At each end of a drone's battery a stop keeps the pack from sliding along its tray. Two M3 screws come up through the 2 mm tray, 40 mm apart, on a line 5 mm beyond the pack's end. The pack is 74 mm wide, weighs 1.88 kg, rests on a 1 mm pad and has edges rounded to 4 mm. It is changed in the field by lifting it over one stop, and there is only 9 mm of free height above it. If the aircraft stands on its nose or tail, one stop carries the pack's 18 N. The stop must not cut the pack's soft wrapping. With two in each aircraft, 200 are needed a year.

Height is the narrow choice. The pack's end only becomes flat 5 mm above the tray, so a lower stop would meet just the rounded edge and the pack could ride over it. At 8 mm the stop bears on 2.5 mm of flat below its chamfer, and the pack needs 7 mm of lift, within the 9 available.

The stop is 9 by 50 mm and leaves 0.5 mm of play to the pack. Behind a 3 mm bearing wall it is hollowed out over 30 mm, which leaves a solid block at each screw. Each block has a 4 mm hole for a heat-set M3 insert, since threads in nylon would wear. A 0.5 mm chamfer round the top spares the wrapping. PA12 powder printing needs no mould for 200 a year.

The part in build123d (millimetres):

```python
"""Battery stop. Stands across the tray; the pack bears on its -x face."""

from build123d import *

INSERT_D = 4
LEAD_IN = 0.5
STOP = (9, 50, 8)
STOP_WALL = 3
STOP_SCREW_Y = 20

width, length, height = STOP
with BuildPart() as stop:
    with BuildSketch():
        RectangleRounded(width, length, 2)
        with Locations((STOP_WALL, 0)):
            RectangleRounded(width, 2 * STOP_SCREW_Y - width - 1, 2, mode=Mode.SUBTRACT)
    extrude(amount=height)
    chamfer(stop.edges().group_by(Axis.Z)[-1], LEAD_IN)
    with GridLocations(0, 2 * STOP_SCREW_Y, 1, 2):
        Hole(INSERT_D / 2)

result = stop.part
```
